A submersible's tail is a little heavy, and each wing needs at least 50 g of lift near its root, at any depth down to 100 m. The lift has to sit behind a round spar of 12 mm diameter, on a stretch with 50 mm free along its length. The spar is welded in at both ends, so nothing can be threaded over it. The piece should come off for trimming without touching the spar's paint, and must not turn or slide while the vehicle is carried about. Ten are needed a year.

The float is closed-cell hard PVC foam, in a grade that bears 10 bar. It is a cylinder 54 mm across and 36 mm long, which fits the free stretch. Less its slot and holes it has about 75 cm³, so it displaces 77 g of sea water. Foam of up to 0.2 g/cm³ weighs 15 g of that and leaves 62 g of lift.

Since the spar's ends are closed, a 12 mm slot opens at the side and the float slips on from behind. The slot is deep enough for the spar to lie flush with the float's round outside. A 5 mm cross hole through the middle takes one cable tie, which goes round the spar and draws it into the slot. Cutting that tie frees the float.

An 8 mm hole runs along the axis. The rims have 1.5 mm chamfers, because sharp foam edges crumble. At ten a year it is milled from block.

The part in CadQuery (millimetres):

```python
"""Wing float."""

import cadquery as cq

SPAR_D = 12
FLOAT_D = 54
FLOAT_L = 36
FLOAT_EDGE = 1.5
FLOAT_HOLE_D = 8
FLOAT_TIE_D = 5
FLOAT_BACK = (FLOAT_D - SPAR_D) / 2


def wing_float_outline():
    """The slot that slips over the rear spar opens toward +x."""
    return (
        cq.Sketch()
        .circle(FLOAT_D / 2)
        .push([(FLOAT_BACK + FLOAT_D / 2, 0)])
        .slot(FLOAT_D, SPAR_D, mode="s")
        .reset()
    )


outline = cq.Workplane("XY").placeSketch(wing_float_outline()).extrude(FLOAT_L, both=True)
tie = cq.Workplane("XZ").circle(FLOAT_TIE_D / 2).extrude(FLOAT_D, both=True)

cork = (
    cq.Workplane("XY")
    .circle(FLOAT_D / 2)
    .extrude(FLOAT_L / 2, both=True)
    .edges("%CIRCLE")
    .chamfer(FLOAT_EDGE)
    .intersect(outline)
    .faces(">Z")
    .workplane(origin=(0, 0, 0))
    .hole(FLOAT_HOLE_D)
    .cut(tie)
)

result = cork
```
